- A rubber sleeve joins two upright vacuum pipes, so that pump vibration stays out of the furnace. One ring on each pipe must keep the pipes from parting.
- Pipes: steel, 168 outside, ends 20 apart.
- From the middle of the joint, the sleeve reaches 52 each way. Its band clips stand out to 188 across.
- Normal service is vacuum, and that closing pull goes into the pipework.
- Worst case: a valve left open lets in gas at 1.2 bar gauge, which pushes the pipes apart with 2.7 kN.
- Must come undone to change the sleeve. 24 a year.

Three ties share the load evenly, 0.9 kN each. I put them on a 226 circle: an M12 stud's inner side is then at radius 107, 13 mm clear of the clips.

The ring is a 10 mm plate, 196 outside, with three ears 32 wide and holes of 13.5. The bore is 168.1, so it slides on the pipe and is welded there just beyond the sleeve. Each ear bends over 29 mm from stud to pipe: 900 × 29 / 533 = 49 MPa, which mild steel takes easily.

It is a flat outline with holes, so the laser finishes it in one pass. The ears point the same way on both pipes, and one part serves both.

The part in OpenSCAD (millimetres):

```openscad
// Coupling ring.

$fn = 96;

FIT = 0.05;  // fit-up gap of a welded seam
PIPE_D = 168;
RING_D = 196;
RING_T = 10;
EAR_CIRCLE = 226;
EAR_COUNT = 3;
EAR_TURN = 20;
EAR_R = 10;
BOLT_HOLE_D = 13.5;

// Evenly spaced places on a bolt circle; the first lies start steps past turn.
module circle_of(circle, count, turn = 0, start = 0.5) {
    for (k = [0 : count - 1])
        rotate(turn + 360 * (k + start) / count)
            translate([circle / 2, 0])
                children();
}

module rectangle(u0, u1, v0, v1, r) {
    offset(r = r)
        offset(delta = -r)
            translate([u0, v0])
                square([u1 - u0, v1 - v0]);
}

linear_extrude(height = RING_T)
    difference() {
        union() {
            circle(d = RING_D, $fn = 360);
            circle_of(EAR_CIRCLE, EAR_COUNT, EAR_TURN)
                rectangle(-25, 16, -16, 16, EAR_R);
        }
        circle_of(EAR_CIRCLE, EAR_COUNT, EAR_TURN)
            circle(d = BOLT_HOLE_D);
        circle(d = PIPE_D + 2 * FIT, $fn = 360);
    }
```
